Shaft of a geared wheel motor in a delivery robot. It joins rotor, gearbox, brake and encoder. Stations along its axis, in mm:

- -15 to -1: gearbox sleeve, bore 10, key 3 x 3 x 10; it must slide on.
- 1 to 9 and 35 to 43: ball bearings 12 x 28 x 8, inner rings fixed to the shaft.
- 14 to 28: magnet rotor ring, bore 40, put on from the far end and bonded.
- 45 to 55: brake disc, bore 8, key 2 x 2 x 8; it must float lengthwise.
- 75 to 82: magnetic encoder's ring, bore 8.04. The encoder's cap closes at 82.5.

Torque is 0.75 N m, 2.2 at the peak; the brake takes 1.5 N m. Speed is 3,000 rpm. The housing is closed against spray. 200 a year are needed.

Six neighbours sit on one axis, so the shaft is a row of steps turned from 303 bar, with both keyways milled afterwards. The steel turns easily, does not rust and is barely magnetic, which suits an encoder that reads a magnet.

Bearing seats are 12.01, a light press. The gearbox and brake ends are 0.02 under size, so that sleeve and disc slide on their keys. Shoulders of 16 stop the bearings from the inside.

The rotor's seat is 39.96, which leaves a film for the retaining compound. A collar of 44 sets the ring's place at 14.

The keyed 10 mm end takes the most torque. Its core past the keyway is 8.2, and 2.2 N m gives 20 MPa in torsion. The brake's end has a core of 6.8 and sees 24 MPa. The shaft ends at 82, half a millimetre short of the encoder's cap.

The model, in build123d:

```python
"""Rotor shaft."""

from build123d import *

RING_GRIP = 0.01
SHAFT_PLAY = 0.02
ROTOR_KEY = (3, 10, 1.8)
BRAKE_KEY = (2, 8, 1.2)
ROTOR_KEY_AT = -7
BRAKE_KEY_AT = 50
STACK_L = 10
ROTOR_BORE = 40
STACK_AT = 16
MOTOR_L = 38
SHIELD_T = 7
SHIELD_SPIGOT = 3
MOTOR_BEARING = (12, 28, 8)  # 6001
BRAKE_L = 29
BRAKE_BORE = 8
ENCODER_L = 10


def section(points, ease=0.5):
    """Half section of a turned piece, from (diameter, z) anticlockwise; square outside corners get a lead-in."""
    corners = [Vector(d / 2, z) for d, z in points]
    outline = []
    for before, p, after in zip(corners[-1:] + corners, corners, corners[1:] + corners[:1]):
        a, b = before - p, after - p
        if ease and p.X and a.cross(b).Z < 0 and abs(a.dot(b)) < 1e-6 and min(a.length, b.length) > 3.2 * ease:
            outline += [p + a.normalized() * ease, p + b.normalized() * ease]
        else:
            outline.append(p)
    with BuildSketch(Plane.XZ) as half:
        Polygon(*outline, align=None)
    return half.sketch


def key_seat(shaft_d, key, z):
    """The floor of a keyway on the +x side of a shaft along z."""
    return Plane((shaft_d / 2 - key[2], 0, z), (0, 0, 1), (1, 0, 0))


def keyway(shaft_d, key, z):
    with BuildSketch(key_seat(shaft_d, key, z)) as slot:
        SlotOverall(key[1], key[0])
    extrude(slot.sketch, amount=key[0], mode=Mode.SUBTRACT)


d, rear, end = MOTOR_BEARING[0] + RING_GRIP, MOTOR_L - SHIELD_SPIGOT, MOTOR_L + SHIELD_T + BRAKE_L + ENCODER_L - 2
with BuildPart() as shaft:
    revolve(section([(0, -14), (10 - SHAFT_PLAY, -14), (10 - SHAFT_PLAY, 0), (d, 0), (d, 9), (16, 9), (16, STACK_AT - 5), (44, STACK_AT - 5), (44, STACK_AT - 2),
                     (ROTOR_BORE - 0.04, STACK_AT - 2), (ROTOR_BORE - 0.04, STACK_AT + STACK_L + 2), (16, STACK_AT + STACK_L + 2), (16, rear), (d, rear),
                     (d, rear + 9), (BRAKE_BORE - SHAFT_PLAY, rear + 9), (BRAKE_BORE - SHAFT_PLAY, end), (0, end)], 0.3), Axis.Z)
    keyway(10, ROTOR_KEY, ROTOR_KEY_AT)
    keyway(BRAKE_BORE, BRAKE_KEY, BRAKE_KEY_AT)

result = shaft.part
```
